This box carries a cam drive that lifts and swings an arm, and holds oil up to z100. We need 300 a year. In mm: x along, y back from the cover's face, z up.

- Cover: joint y15.46, 270 × 200; M6 at x,z (21,189) (138,189) (215,189) (260,189) (260,100) (260,11) (215,11) (138,11) (9,27) (9,100); 10 dowels (9,77) (254,27).
- Bearing cartridge: 75 bore (170,99), y107–122; M8 lock screw from above, y114, below the mounting face; it presses a 6.35 rod down onto the cartridge.
- Lever shaft: 12 press (240,45), y96–110.
- Turret bearings: 55 seat, x60 y66, z166–192, 49 shoulder; sleeve above, six M5, circle 65.
- Bottom cover: 110 × 40 × 15 from x0; M5 at x9/x101, y54/y78; 22 opening, x60.
- Back: M16×1.5 ports (170,29) (110,100) (225,160).
- Nameplate, x0: 2 mm rivets, y30.5/y97.5, z86.5/z129.5.
- Frame: M8, top and underside, x,y (8,23) (8,111) (126,28) (126,111) (238,28) (238,111).

Cams sweep 158 about (170,100); flank force 720 N.

Five closed sides with bosses inside suit cast iron, sand cast round one core that leaves through the cover's opening. The hollow has 1.5° draft and R3 fillets. The casting is stress relieved before boring, so that the bearing seats stay true.

At the joint the end walls are 16 and 18 mm thick, room enough for the M6 threads, and the back is 11 mm. The lock screw's 6.8 mm hole would break through that back wall by 0.4 mm, so a 24 mm wide rib runs down inside it. A 5 mm recess in the top keeps the screw below the mounting face.

The turret's boss hangs from the roof to z160 or a little lower, which leaves a shoulder of at least 6 mm under the bearings. Above the bottom cover's bed most of the floor is only about 12 mm thick, and the M5 holes with their drill points are 11.3 mm deep. There they would leave about 1 mm of iron, so they stand under the end wall and under a sill raised to z30.

The model, in FreeCAD:

```python
"""Housing."""

import math
import FreeCAD as App
import Part
from FreeCAD import Vector

BREAK = 0.3  # on the box's cut edges that a hand meets
LENGTH, DEPTH, HEIGHT, EDGE, LEAD_IN = 270, 122, 200, 1.5, 0.5
RECESS_X0, RECESS_X1, RECESS, RECESS_R = 148, 228, 5, 3
IN_X, IN_Z, OUT_X, OUT_Y = 170, 100, 60, 66
COVER_T, GASKET_T = 15, 0.46
JOINT_Y = COVER_T + GASKET_T
MOUNT_HOLES = [(8, 23), (8, 111), (126, 28), (126, 111), (238, 28), (238, 111)]  # M8; the same six underneath
MOUNT_THREAD = (8, 6.8, 12, 14.5)  # thread, tap drill, thread depth, drill depth
POCKET_SCREW = (215, 11)
FACE_SCREWS = [(21, 189), (138, 189), (215, 189), (260, 189), (260, 100), (260, 11), (138, 11), (9, 27), (9, 100)]
COVER_THREAD = (6, 5, 18, 20)
DOWELS, DOWEL_D = [(9, 77), (254, 27)], 10
DOWEL_DEPTH = 18
ROOM_X0, ROOM_X1, ROOM_Z0, ROOM_Z1, ROOM_Y = 18, 254, 20, 180, 111
CAM_ROOM_R, DOWEL_BOSS_R = 83.5, 8
WELL_X, WELL_Z, SILL_X0, SILL_X1, SILL_Z = 86, 26, 94, 110, 30  # the floor is low round the bottom cover's opening, and thick over its screws
ROOM_DRAFT, ROOM_R, CAST_FILLET = 1.5, 7, 3
TURRET_BOSS_X, TURRET_BOSS_Y, TURRET_BOSS_Z = 96, 30, 160
REAR_BOSS_D, REAR_RIB_W, REAR_BOSS_Y = 90, 24, DEPTH - COVER_T
PIVOT_BOSS_R, PIVOT_BOSS_Y, PIVOT_SPOT_D = 13, 94, 18
LEVER_ROOM_D, LEVER_ROOM_Y = 26, 47  # milled round the lever's boss, wherever the core has left the wall
DRAIN = (IN_X, 29)
SIGHT = (110, IN_Z)
VENT = (225, 160)
PORT_D = 16
HATCH_W, HATCH_H = 40, 15
HATCH_L = 110
HATCH_R = 8
ACCESS_D = 22
HATCH_SCREWS = [(x, OUT_Y + dy) for x in (ROOM_X0 / 2, HATCH_L - ROOM_X0 / 2) for dy in (-12, 12)]
M5_THREAD = (5, 4.2, 8.8, 10)
PLATE_W = 74
PLATE_H = 50
PLATE_Y = 64
PLATE_Z = 108
RIVET_D = 2
RIVET_DEPTH = 6
RIVETS = [(u * (PLATE_W / 2 - 3.5), v * (PLATE_H / 2 - 3.5)) for u in (-1, 1) for v in (-1, 1)]
TURRET_BEARING = (30, 55, 13)  # sealed angular contact 7006: bore, outside, width
CARTRIDGE_D = 75
ECCENTRIC = 1
CARTRIDGE_Z = IN_Z - ECCENTRIC
LOCK_Y = 8
LOCK_THREAD = (8, 6.8, 15)
BEARING_Z = 166
OUTER_ABUTMENT = 49
PIVOT_X = 240
PIVOT_Z = 45
PIVOT_D = 12
PIVOT_SEAT_Y = 96
PIVOT_DEPTH = 16
SLEEVE_CIRCLE = 65
SLEEVE_SCREWS = 6
SLEEVE_THREAD = (5, 4.2, 12, 14)
FRONT = App.Rotation(Vector(1, 0, 0), 90)  # a piece's z toward the cover
UP = App.Rotation()
DOWN = App.Rotation(Vector(1, 0, 0), 180)
LEFT = App.Rotation(Vector(0, 1, 0), -90)
Y_AXIS = Vector(0, 1, 0)


def placed(piece, x, y, z, way=UP):
    return piece.transformed(App.Placement(Vector(x, y, z), way).toMatrix())


def point_length(d):
    return d / 2 / math.tan(math.radians(59))


def drilled(d, depth):
    """A blind hole along -z, with the drill's point."""
    point = point_length(d)
    hole = Part.makeCylinder(d / 2, depth, Vector(0, 0, -depth))
    return hole.fuse(Part.makeCone(0, d / 2, point, Vector(0, 0, -depth - point)))


def tapped(d, core, depth, drill_depth):
    return drilled(core, drill_depth).fuse(Part.makeCylinder(d / 2, depth, Vector(0, 0, -depth)))


def mouth(d):
    """The break round a hole's mouth."""
    r = d / 2 + BREAK
    return Part.makeCone(0, r, r, Vector(0, 0, -r))


def bearing_seat(d, depth):
    """A bore along -z, with a lead-in at 45 degrees."""
    bore = Part.makeCylinder(d / 2, depth, Vector(0, 0, -depth))
    return bore.fuse(Part.makeCone(d / 2, d / 2 + LEAD_IN, LEAD_IN, Vector(0, 0, -LEAD_IN)))


def corner_arcs(points, r):
    """The arcs that round the corners of a polygon."""
    arcs = []
    for i, p in enumerate(points):
        u = (points[i - 1] - p).normalize()
        v = (points[(i + 1) % len(points)] - p).normalize()
        half = u.getAngle(v) / 2
        middle = (u + v).normalize()
        reach = r / math.tan(half)
        arcs.append(Part.Arc(p + u * reach, p + middle * (r / math.sin(half) - r), p + v * reach))
    return arcs


def joined(arcs):
    """Closed wire of these arcs, with straight lines between them."""
    edges = []
    for i, arc in enumerate(arcs):
        start, end = arcs[i - 1].EndPoint, arc.StartPoint
        if start.distanceToPoint(end) > 1e-6:
            edges.append(Part.LineSegment(start, end).toShape())
        edges.append(arc.toShape())
    return Part.Wire(edges)


def rounded_rectangle(x0, x1, z0, z1, r, y):
    return joined(corner_arcs([Vector(x, y, z) for x, z in ((x0, z0), (x1, z0), (x1, z1), (x0, z1))], r))


def drafted(outline, depth, taper):
    """Solid from the outline toward the back, narrowing by the taper."""
    end = outline.makeOffset2D(-depth * math.tan(math.radians(taper)), 2)
    return Part.makeLoft([outline, end.translated(Vector(0, depth, 0))], True, True)


def plain_box():
    depth = Vector(0, DEPTH - JOINT_Y, 0)
    corners = [(EDGE, 0), (LENGTH - EDGE, 0), (LENGTH, EDGE), (LENGTH, HEIGHT - EDGE),
               (LENGTH - EDGE, HEIGHT), (EDGE, HEIGHT), (0, HEIGHT - EDGE), (0, EDGE), (EDGE, 0)]
    box = Part.Face(Part.makePolygon([Vector(x, JOINT_Y, z) for x, z in corners])).extrude(depth)
    for z in (0, HEIGHT):
        recess = rounded_rectangle(RECESS_X0, RECESS_X1, z - RECESS, z + RECESS, RECESS_R, JOINT_Y)
        box = box.cut(Part.Face(recess).extrude(depth))
    return box


def recess_lips(box):
    """The four edges across the box where the pads end."""
    return [e for e in box.Edges
            if round(e.CenterOfMass.x) in (RECESS_X0, RECESS_X1) and round(e.CenterOfMass.z) in (0, HEIGHT)]


def cam_room_arcs(side):
    """The cam's room where it bulges through the floor (side -1) or the ceiling (1), with its two fillets."""
    def at(u, v):
        return Vector(IN_X + side * u, JOINT_Y, IN_Z + side * v)

    wall = IN_Z - ROOM_Z0
    a = math.acos((wall + ROOM_R) / (CAM_ROOM_R + ROOM_R))
    u0 = (CAM_ROOM_R + ROOM_R) * math.sin(a)
    u1, v1 = u0 - ROOM_R * math.sin(a / 2), wall + ROOM_R - ROOM_R * math.cos(a / 2)
    u2, v2 = CAM_ROOM_R * math.sin(a), CAM_ROOM_R * math.cos(a)
    return [Part.Arc(at(u0, wall), at(u1, v1), at(u2, v2)),
            Part.Arc(at(u2, v2), at(0, CAM_ROOM_R), at(-u2, v2)),
            Part.Arc(at(-u2, v2), at(-u1, v1), at(-u0, wall))]


def room_outline():
    boss_x, boss_z = DOWELS[1][0] - DOWEL_BOSS_R, DOWELS[1][1] + DOWEL_BOSS_R
    points = [(ROOM_X0, WELL_Z), (WELL_X, WELL_Z), (SILL_X0, SILL_Z), (SILL_X1, SILL_Z), (SILL_X1 + SILL_Z - ROOM_Z0, ROOM_Z0),
              (boss_x - DOWEL_BOSS_R, ROOM_Z0), (ROOM_X1, boss_z + DOWEL_BOSS_R), (ROOM_X1, ROOM_Z1), (ROOM_X0, ROOM_Z1)]
    arcs = corner_arcs([Vector(x, JOINT_Y, z) for x, z in points], ROOM_R)
    return joined(arcs[:5] + cam_room_arcs(-1) + arcs[5:8] + cam_room_arcs(1) + arcs[8:])


def oil_room():
    """The cast hollow of the housing."""
    room = drafted(room_outline(), ROOM_Y - JOINT_Y, ROOM_DRAFT)
    # boss for the turret's bearings
    boss = rounded_rectangle(0, TURRET_BOSS_X, TURRET_BOSS_Z, HEIGHT, ROOM_R, TURRET_BOSS_Y)
    room = room.cut(drafted(boss, DEPTH - TURRET_BOSS_Y, -ROOM_DRAFT))
    # boss for the lever's pivot
    x0, z1 = PIVOT_X - PIVOT_BOSS_R, PIVOT_Z + PIVOT_BOSS_R
    boss = rounded_rectangle(x0, x0 + 4 * PIVOT_BOSS_R, z1 - 4 * PIVOT_BOSS_R, z1, PIVOT_BOSS_R, PIVOT_BOSS_Y)
    room = room.cut(drafted(boss, DEPTH - PIVOT_BOSS_Y, -ROOM_DRAFT)).removeSplitter()
    room = room.makeFillet(CAST_FILLET, [e for e in room.Edges if e.CenterOfMass.y > JOINT_Y + 1 and meets_square(room, e)])
    # pad for the rear cartridge
    rise = DEPTH - REAR_BOSS_Y
    room = room.cut(Part.makeCone(REAR_BOSS_D / 2, REAR_BOSS_D / 2 + rise, rise, Vector(IN_X, REAR_BOSS_Y, CARTRIDGE_Z), Y_AXIS))
    # rib for its lock rod
    x0, x1, y = IN_X - REAR_RIB_W / 2, IN_X + REAR_RIB_W / 2, REAR_BOSS_Y + 1
    return room.cut(Part.makeWedge(x0, y, IN_Z, IN_Z - rise, x0 - rise,
                                   x1, y + rise, HEIGHT, HEIGHT + rise, x1 + rise))


def meets_square(part, edge):
    """True for an edge whose two faces don't blend."""
    middle = edge.valueAt((edge.FirstParameter + edge.LastParameter) / 2)
    a, b = [f.normalAt(*f.Surface.parameter(middle)) for f in part.Faces if any(edge.isSame(e) for e in f.Edges)]
    return a.dot(b) < 0.9


def hatch_bed():
    bed = Part.makeBox(HATCH_L, HATCH_W, HATCH_H, Vector(0, OUT_Y - HATCH_W / 2, 0))
    return bed.makeFillet(HATCH_R, [e for e in bed.Edges if e.CenterOfMass.x > HATCH_L - 0.01 and e.BoundBox.ZLength > 1])


housing = plain_box()
housing = housing.makeChamfer(EDGE, [e for e in housing.Edges if e.CenterOfMass.y > DEPTH - 0.01])
housing = housing.makeChamfer(BREAK, recess_lips(housing))
housing = housing.cut(oil_room())
# joint face
housing = housing.cut([placed(tapped(*COVER_THREAD), x, JOINT_Y, z, FRONT) for x, z in FACE_SCREWS + [POCKET_SCREW]])
housing = housing.cut([placed(drilled(DOWEL_D, DOWEL_DEPTH), x, JOINT_Y, z, FRONT) for x, z in DOWELS])
housing = housing.cut(Part.makeCylinder(LEVER_ROOM_D / 2, LEVER_ROOM_Y, Vector(PIVOT_X, 0, PIVOT_Z), Y_AXIS))
housing = housing.cut(Part.makeCylinder(PIVOT_SPOT_D / 2, 5, Vector(PIVOT_X, PIVOT_SEAT_Y - 5, PIVOT_Z), Y_AXIS))
housing = housing.cut(placed(drilled(PIVOT_D, PIVOT_DEPTH), PIVOT_X, PIVOT_SEAT_Y, PIVOT_Z, FRONT))
# back: cartridge bore and the M16 x 1.5 oil ports
housing = housing.cut(placed(bearing_seat(CARTRIDGE_D, COVER_T + 1), IN_X, REAR_BOSS_Y, CARTRIDGE_Z, FRONT))
housing = housing.cut([Part.makeCylinder(PORT_D / 2, COVER_T, Vector(x, DEPTH - COVER_T, z), Y_AXIS) for x, z in (DRAIN, SIGHT, VENT)])
# top: H6 seat and shoulder of two 7006 bearings, sleeve screws, lock screw
housing = housing.cut(placed(bearing_seat(TURRET_BEARING[1], HEIGHT - BEARING_Z), OUT_X, OUT_Y, HEIGHT))
housing = housing.cut(Part.makeCylinder(OUTER_ABUTMENT / 2, HEIGHT - TURRET_BOSS_Z + 5, Vector(OUT_X, OUT_Y, TURRET_BOSS_Z - 5)))
sleeve_angles = [2 * math.pi * i / SLEEVE_SCREWS for i in range(SLEEVE_SCREWS)]
housing = housing.cut([placed(tapped(*SLEEVE_THREAD), OUT_X + SLEEVE_CIRCLE / 2 * math.cos(a), OUT_Y + SLEEVE_CIRCLE / 2 * math.sin(a), HEIGHT)
                       for a in sleeve_angles])
lock_hole = tapped(*LOCK_THREAD, HEIGHT - RECESS - IN_Z).fuse(mouth(LOCK_THREAD[0]))
housing = housing.cut(placed(lock_hole, IN_X, DEPTH - LOCK_Y, HEIGHT - RECESS))
mount_hole = tapped(*MOUNT_THREAD).fuse(mouth(MOUNT_THREAD[0]))
housing = housing.cut([placed(mount_hole, x, y, z, way) for x, y in MOUNT_HOLES for z, way in ((HEIGHT, UP), (0, DOWN))])
# underside: bed of the bottom cover
housing = housing.cut(hatch_bed())
housing = housing.cut(Part.makeCylinder(ACCESS_D / 2, SILL_Z, Vector(OUT_X, OUT_Y, HATCH_H)))
housing = housing.cut([placed(tapped(*M5_THREAD), x, y, HATCH_H, DOWN) for x, y in HATCH_SCREWS])
housing = housing.cut([placed(drilled(RIVET_D, RIVET_DEPTH), 0, PLATE_Y + u, PLATE_Z + v, LEFT) for u, v in RIVETS])

result = housing
Part.show(result)
```
